Please design the base that joins two folding propeller blades to a drone motor. Each aircraft has four, so we need 240,000 a year.

Datum: the centre of the motor's top face, 20.5 mm across. A 2 mm shaft stands 2.3 mm out of it. Two M2 holes lie at (0, ±6.8); the screws have 4 mm heads and go in from above, last. The face has four air holes of 4 mm, centred 6.6 mm out, on the diagonals.

Above sits a cap with its underside at z 7.2. Two posts of 3.6 mm hang from it at (±6.5, 0), down to z 3.5, and take M1.6 screws from below with 3 mm heads. The blade roots, 8 mm across and 2.8 mm thick, turn on these posts and must stay free.

At 8,600 rpm each blade pulls outward with 50 N. The motor gives 21.5 mN m and the thrust is 1.9 N.

The pull of 50 N on each side and the need to run true call for a stiff plastic: nylon with 30% glass, moulded.

The top lies at z 4.2, which leaves the blade roots 0.1 mm of play above and below. Each post sinks 0.7 mm into a socket only 0.04 mm wider, so the blades are centred on the shaft and the side pull goes into the socket instead of the screw. Below each socket is a 1.1 mm web for the M1.6 screw, whose head hides in a pocket underneath.

A blind bore of 2.04 mm centres the hub on the shaft. The M2 screws clamp pads 1.8 mm thick; each passes on about 1.6 N of drive (21.5 N mm / 13.6 mm).

The round base is 1.3 mm thick, with four holes over the motor's air holes. A small upstand between the blade roots supports the middle of the cap.

The part in CadQuery (millimetres):

```python
"""Hub."""

import cadquery as cq

WALL = 1.2
SIDES = (1, -1)  # both ways from the middle, along x or y
SMALL_CLEAR, SMALL_HEAD = 1.8, 3.4
BELL_D = 20.5
SHAFT_D = 2
HUB_SCREW = 6.8
BLADE_PIVOT = 6.5
HUB_H = 4.2
HUB_SEAT = 1.3
ROOT_H = 2.8
PIN_D = 3.6
BLADE_PLAY, HUB_PAD = 0.1, 1.8  # over and under a blade's root, and under the head of a hub screw
HUB_SPIGOT, HUB_FIT = 0.7, 0.04  # the cap's posts sink into the hub, and the hub onto the shaft, with this play

BLADE_PINS, HUB_SCREWS = [(s * BLADE_PIVOT, 0) for s in SIDES], [(0, s * HUB_SCREW) for s in SIDES]
CAP_Z, BLADE_SCREW_Z = HUB_H + ROOT_H + 2 * BLADE_PLAY, HUB_H - HUB_SPIGOT - 1.1


def pins(d, z0, z1, points):
    return cq.Workplane("XY", origin=(0, 0, z0)).pushPoints(points).circle(d / 2).extrude(z1 - z0)


def make_hub():
    seat = cq.Workplane("XY").circle(BELL_D / 2 - 0.2).extrude(HUB_SEAT, taper=8)
    blade_arm = (
        cq.Workplane("XY", origin=(0, 0, HUB_SEAT))
        .slot2D(2 * BLADE_PIVOT + 6.2, 6.2)
        .extrude(HUB_H - HUB_SEAT, taper=1)
    )
    screw_arm = (
        cq.Workplane("XY", origin=(0, 0, HUB_SEAT))
        .slot2D(2 * HUB_SCREW + 6, 6, 90)
        .extrude(1.7, taper=1)
    )
    block = (
        cq.Workplane("XY", origin=(0, 0, HUB_H - 0.5))
        .placeSketch(cq.Sketch().rect(3.2, 6).vertices().fillet(0.6))
        .extrude(CAP_Z - HUB_H + 0.5, taper=1)
    )
    return (
        seat.union(blade_arm)
        .union(screw_arm)
        .union(block)
        .cut(pins(SMALL_HEAD, 0, BLADE_SCREW_Z, BLADE_PINS))
        .cut(pins(SHAFT_D + HUB_FIT, 0, HUB_H - WALL, [(0, 0)]))
        .cut(pins(SMALL_CLEAR, 0, HUB_H, BLADE_PINS))
        .cut(pins(PIN_D + HUB_FIT, HUB_H - HUB_SPIGOT, HUB_H, BLADE_PINS))
        .cut(pins(4.3, HUB_PAD, HUB_H, HUB_SCREWS))
        .cut(pins(2.2, 0, HUB_H, HUB_SCREWS))
        # cooling holes
        .cut(cq.Workplane("XY").polarArray(7.4, 45, 360, 4).circle(0.9).extrude(CAP_Z))
    )


result = make_hub()
```
